On top of an outdoor robot's mast a camera looks straight up into a curved mirror and so sees all round. This part holds the mirror over the camera and keeps rain off both.

- Below, it stands in a ring's recess, 60.3 mm wide and 4 mm deep. The camera's lens must be 6 mm below the recess floor.
- Above, a cap with a 60.3 mm recess, 2 mm deep, rests on it.
- The mirror hangs from the cap, level with this part's upper end. It is 54 mm across and 20 mm high, and its tip must be 75 mm above the lens.
- Cap and mirror together weigh under 0.2 kg.
- Nothing may block the view in any direction.
- One piece.

Posts would leave blind stripes in the picture, so the support is a full clear tube. Acrylic tube is sold at 60 mm outside, which drops into both 60.3 mm recesses with room for adhesive, and only needs sawing square.

The optics give the length. From the recess floor to the mirror's tip is 75 - 6 = 69 mm, and the mirror adds 20, so the tube is 89 mm long.

The wall is 2 mm. That leaves a 56 mm bore and 1 mm round the 54 mm mirror. The load is slight: 0.2 kg at five times gravity is 10 N on 364 mm² of acrylic.

The tube has no holes or steps, so every direction looks through the same wall. Reflections inside it remain, and must be dealt with at the mirror.

The model, in build123d:

```python
"""Clear tube."""

from functools import cache
from build123d import *

PIPE_D = 28
PIPE_WALL = 1.5
TUBE_D = 60
TUBE_WALL = 2
TUBE_L = 89
Z = Vector(0, 0, 1)
UP = (Align.CENTER, Align.CENTER, Align.MIN)


def at(point, z=Z, x=None):
    """A place with its z axis, and if it matters its x axis."""
    return Location(Plane(origin=point, z_dir=z) if x is None else Plane(origin=point, x_dir=x, z_dir=z))


def rods(points, along, d, length, mode=Mode.ADD):
    with Locations(*[at(p, along) for p in points]):
        Cylinder(d / 2, length, align=UP, mode=mode)


def holes(points, along, d, depth):
    rods(points, along, d, depth, Mode.SUBTRACT)


def tube(d, wall, length):
    Cylinder(d / 2, length, align=UP)
    Cylinder(d / 2 - wall, length, align=UP, mode=Mode.SUBTRACT)


def pipe(length, cross_holes=(), d=PIPE_D, wall=PIPE_WALL):
    """cross_holes: (distance from the start, direction, diameter), through both walls. The clear tube has none."""
    with BuildPart() as piece:
        tube(d, wall, length)
        for z, way, size in cross_holes:
            holes([Z * z - way * d / 2], way, size, d)
    return piece.part


@cache
def make_clear_tube():
    return pipe(TUBE_L, d=TUBE_D, wall=TUBE_WALL)


result = make_clear_tube()
```
